Inside each eyepiece of our binoculars two lenses must stand 4.0 mm apart, rim to rim, and this piece keeps them there.

Both lenses are 13 mm across with a flat rim 0.6 mm wide; inside the rim their faces bulge toward each other, by 2.1 mm on the lower lens and 1.6 on the upper. They sit in a bore of 13.04 mm. Everything is pushed in from one end, lens after lens, and then cemented, so the piece must drop in freely and mustn't scratch or chip the glass. It must touch the rims only, and leave at least 11 mm clear for the light.

There is no load beyond the fitter's push. Two go into each product: 200,000 a year.

Only a thin ring fits between an 11 mm light path and a 13 mm bore. I mould it in nylon (PA6), which fills thin walls, is tough, and is kind to the glass.

The ring is 4.0 mm high and 12.94 mm across at its larger end, so it drops into the bore with 0.1 mm to spare. The outside has 0.6° of draft, and the hole tapers the same way, so it leaves the mould easily.

The wall is 0.47 mm at the lower end and 0.43 at the upper, to stand on the lenses' flat rims alone, and up to about 0.9 mm between them. Small chamfers inside both ends make that change and keep the ring off the bulging faces. The flat rims begin at 11.8 mm across, but ring and lens can lie 0.07 mm out of line in the bore, so an end that opened to just 11.8 mm could reach 0.07 mm onto the curved glass. Both chamfers therefore open to 12.0 mm across at the end faces: that is 0.1 mm more all round, and leaves 0.03 mm in hand at the worst. The narrowest point is 11.1 mm, which leaves the light path open.

The part in FreeCAD (millimetres):

```python
"""Spacer."""

from math import radians, tan

import FreeCAD as App
import Part
from FreeCAD import Vector

LENS_D = 13
SPACER_Z = 68.5
EYE_LENS_Z = 72.5
DRAFT = 0.6


def lean(height, angle=DRAFT):
    return height * tan(radians(angle))


def turned(*profile):
    """A round body from its (radius, z) outline."""
    points = [Vector(radius, 0, z) for radius, z in profile]
    outline = Part.makePolygon(points + points[:1])
    return Part.Face(outline).revolve(Vector(0, 0, 0), Vector(0, 0, 1), 360)


r, high = LENS_D / 2 - 0.03, EYE_LENS_Z - SPACER_Z
mouth = LENS_D / 2 - 0.5  # the lenses' flat rims begin 0.1 further in, and ring and lens can lie 0.07 out of line

result = turned((mouth, 0), (r, 0), (r - lean(high), high), (mouth, high), (r - 0.9, high - 0.4), (r - 0.7, 0.3))
Part.show(result)
```
